Two of these carry 1 A at 12.6 V from a charger's plug into a sealed pool cleaner, so 80,000 are needed a year. Taking the wet face of the wall as zero, the wall is 4.5 mm thick with a 3.1 mm hole and a seat on the wet side, 5.3 mm wide and 2 mm deep, for a 3 × 1.5 mm O-ring; outside is a recess 8 mm deep in which the plug grips 5 mm of a 3 mm pin, with the next pin 8 mm away. Inside, a solder tag 0.3 mm thick with a 3.2 mm hole must be clamped to it, and chlorinated water can reach the outer end.

The pin is conductor, seal face and bolt in one. Brass conducts well and forms cold, so the collar is upset from wire and the thread rolled, with almost no waste at 80,000 a year. Gold plating keeps the wet contact clean.

The collar is 6.4 mm across and 1 mm thick. It covers the 5.3 mm O-ring seat and still leaves 1.6 mm to the next pin's collar. Beyond it, 5 mm of plain 3 mm pin enters the plug and ends 2 mm inside the recess, protected from knocks.

Inward the pin is 9.5 mm long. The wall takes 4.5 mm, and two thin M3 nuts with the tag between them take at most 3.9 mm, which leaves at least 1.1 mm to start the nut. The thread covers the last 6.5 mm, so the O-ring sits on a smooth shank.

The model, in CadQuery:

```python
"""Charging pin."""

import cadquery as cq

CHARGE_PIN_D, CHARGE_PIN_OUT, CHARGE_PIN_IN, CHARGE_COLLAR = 3, 5, 9.5, (6.4, 1)


def charge_pin_profile():
    r, (d, t) = CHARGE_PIN_D / 2, CHARGE_COLLAR
    return [
        (0, -t - CHARGE_PIN_OUT),
        (r - 0.3, -t - CHARGE_PIN_OUT),
        (r, 0.3 - t - CHARGE_PIN_OUT),
        (r, -t),
        (d / 2, -t),
        (d / 2, 0),
        (r, 0),
        (r, CHARGE_PIN_IN - 0.3),
        (r - 0.3, CHARGE_PIN_IN),
        (0, CHARGE_PIN_IN),
    ]


result = (
    cq.Workplane("XZ")
    .polyline(charge_pin_profile())
    .close()
    .revolve(360, (0, 0, 0), (0, 1, 0))
)
```
